A tank door's arm swings on a pin held by two identical lugs, one at each end of the hinge. This note is for the lug.

It is welded upright on a flat stainless flange. Taking the pin's axis as datum, the flange lies 33 mm below. The flat reaches 16 mm outward from the axis and 24 mm inward. The pin is 15.88 mm in diameter and has to turn freely. A 22 mm tube runs against the lug's inner face, and an M12 cap nut, 18 mm across flats, sits outside.

The door weighs 110 N and hangs up to 284 mm from the pin, which stands upright in use. The two lugs are 100 mm apart, so each takes about 310 N across the pin, and one takes the weight along it. The place is wet and washed down. Both holes must end up in line after welding. 4,000 a year.

The loads are small, so stiffness and a true hole matter more than strength. I use 7.94 mm stock plate in 304, laser cut. The weight along the pin bends the lug by 110 N x 33 mm / 315 mm³ = 12 MPa at the flange, and the 310 N across the pin adds about 9.

The plate is 30 mm wide, which keeps it on the flat, 15 mm either side of the axis. Its top is a half circle about the hole, so there is an even 7 mm of metal round the 16 mm bore and no corner to catch a hand.

Welding pulls plates out of line. The laser therefore cuts only a small hole, and the pair is drilled to 16 mm together once it stands on the flange. That leaves the pin 0.12 mm of play.

CAD program (FreeCAD, mm):

```python
"""Lug."""

import FreeCAD as App
import Part
from FreeCAD import Vector

HINGE_H = 33
LUG_W, LUG_T = 30, 7.94
HINGE_BORE = 16  # drilled through lugs and tube after welding

sides = Part.makePolygon([
    Vector(-LUG_W / 2, 0, 0),
    Vector(-LUG_W / 2, -HINGE_H, 0),
    Vector(LUG_W / 2, -HINGE_H, 0),
    Vector(LUG_W / 2, 0, 0),
])
top = Part.Arc(
    Vector(LUG_W / 2, 0, 0), Vector(0, LUG_W / 2, 0), Vector(-LUG_W / 2, 0, 0)
).toShape()
outline = Part.Wire(sides.Edges + [top])

lug = Part.Face(outline).extrude(Vector(0, 0, LUG_T))
bore = Part.makeCylinder(HINGE_BORE / 2, LUG_T)

result = lug.cut(bore)
Part.show(result)
```
